A thin graphite brush is clamped against a metal web by two M3 screws. Graphite is brittle, and the screws' washers alone would load it only around its holes. A part is needed between washers and brush.

- Brush face: 33 mm wide, with two 3.4 mm holes 16 mm apart, placed evenly about its middle.
- The web behind the brush reaches from 6 mm below the holes' centres to 6 mm above them, with its lower edge rounded by 0.6 mm. Pressure outside it would bend the brush.
- A fixed roof juts out over the brush, 6 mm above the holes' centres.
- Each screw pulls with about 0.85 kN, through a spring washer 6.2 mm in diameter.
- Pressure on the graphite: about 5 MPa on average.
- The part is taken off and refitted at every brush change, in dry indoor air.
- Quantity: 9,000 a year.

Directly under a 6.2 mm washer, 850 N would press the graphite with about 850/21 = 40 MPa, right at the edge of a hole. A flat plate across the whole brush brings that down. At 33 x 11 mm, less its holes and corners, it bears on 343 mm², so 1,700/343 gives 5 MPa on average. The thin plate bends, so the graphite takes about three times that round the screws and little at the ends: spread at 45° through the steel, each washer's force lands on a ring 9.2 mm across, and 850/58 gives about 15 MPa there.

It is as wide as the brush. Its height of 11 mm keeps it 0.5 mm inside the web's edges at top and bottom, so the graphite is squeezed and hardly bent: just the lowest 0.1 mm lies over the rounding. The same 0.5 mm clears the roof.

The two 3.4 mm holes match those of the brush. The corners are rounded by 1.5 mm, as the plate is handled at each change. It is symmetrical, so it cannot be fitted the wrong way round.

Mild steel sheet of 1.52 mm suits a part this simple: one stroke of a compound die pierces and blanks it. Tumbling then takes off the burr, which would bite into the graphite if that face lay on it. Zinc plating protects the cut edges.

CAD program (FreeCAD, mm):

```python
"""Brush plate. Spreads the force of the two screws over the brush, to 5 MPa on average."""

import FreeCAD as App
import Part
from FreeCAD import Vector

STOUT = 1.52
CLEAR = {3: 3.4, 4: 4.5, 5: 5.5, 6: 6.6, 8: 9}
BRUSH_W = 33
BRUSH_SCREW_X = 8
BRUSH_PLATE_H = 11
BRUSH_PLATE_CORNER = 1.5

plate = Part.makeBox(BRUSH_W, BRUSH_PLATE_H, STOUT,
                     Vector(-BRUSH_W / 2, -BRUSH_PLATE_H / 2, 0))
corners = [e for e in plate.Edges if e.BoundBox.ZLength > STOUT / 2]
plate = plate.makeFillet(BRUSH_PLATE_CORNER, corners)

for x in (-BRUSH_SCREW_X, BRUSH_SCREW_X):
    plate = plate.cut(Part.makeCylinder(CLEAR[3] / 2, STOUT + 2, Vector(x, 0, -1)))

result = plate
Part.show(result)
```
